A pallet truck's steering arm bends back by 53° just below its handle. This part is the short piece after the bend. Measure from the bend, along the new direction.

The arm is a steel tube, 90 x 40 mm outside with 3 mm wall, and bends across its 40 mm depth. The handle begins at 85 mm. Its core is two steel plates, 6 mm thick and 33.8 mm deep, centred 32 mm either side of the middle, which reach 45 mm back into this part.

A 5 mm cable runs through it. A clamp block inside holds the cable; its two M4 threads face the front, 21 mm off centre, at 46 and 68 mm.

People pull with up to 500 N at the grips, 223 mm from the bend. One per truck, 300 trucks a year, indoors.

I carry on with the arm's own section, 90 x 40 x 3 mm rectangular tube in S235. Cut at half the bend, 26.5°, both tubes show the same outline, so the weld runs edge to edge all round.

Strength is ample. 500 N × 0.223 m = 112 N m on 9.8 cm³ gives 11 MPa.

The tube's inside is 34 mm deep, which guides the handle's 33.8 mm plates for welding and leaves the middle open for cable and clamp. Two 4.5 mm holes in the front wall take the clamp's screws, so the cable is secured from outside after painting.

The piece needs only a saw and a drill: one mitred end, one square end at 85 mm.

CAD program (FreeCAD, mm):

```python
"""Tiller neck."""

import FreeCAD as App
import Part
from FreeCAD import Vector

ARM = (90, 40)
ARM_WALL = 3
KNEE = 53
NECK_LENGTH = 85
NECK_SCREWS = [(21, 46), (21, 68)]
CLEAR = {3: 3.4, 4: 4.5, 5: 5.5, 6: 6.6, 8: 9, 10: 11, 12: 13.5}


def drilled(shape, y, points, d, depth):
    """Plain holes, from the plane down into the piece."""
    holes = [
        Part.makeCylinder(d / 2, depth + 2, Vector(x, y - 1, z), Vector(0, 1, 0))
        for x, z in points
    ]
    return shape.cut(holes)


def rounded_block(length, width, radius, z0, z1):
    block = Part.makeBox(length, width, z1 - z0, Vector(-length / 2, -width / 2, z0))
    upright = [e for e in block.Edges if e.BoundBox.ZLength > (z1 - z0) / 2]
    return block.makeFillet(radius, upright)


def arm_tube(z0, z1):
    outer = rounded_block(*ARM, 2 * ARM_WALL, z0, z1)
    inner = rounded_block(
        ARM[0] - 2 * ARM_WALL, ARM[1] - 2 * ARM_WALL, ARM_WALL, z0 - 1, z1 + 1
    )
    return outer.cut(inner)


def make_tiller_neck():
    neck = arm_tube(-30, NECK_LENGTH)
    below = Part.makeBox(200, 200, 100, Vector(-100, -100, -100))
    below.rotate(Vector(0, 0, 0), Vector(1, 0, 0), KNEE / 2)
    neck = neck.cut(below)
    return drilled(neck, -ARM[1] / 2, NECK_SCREWS, CLEAR[4], ARM_WALL)


result = make_tiller_neck()
Part.show(result)
```
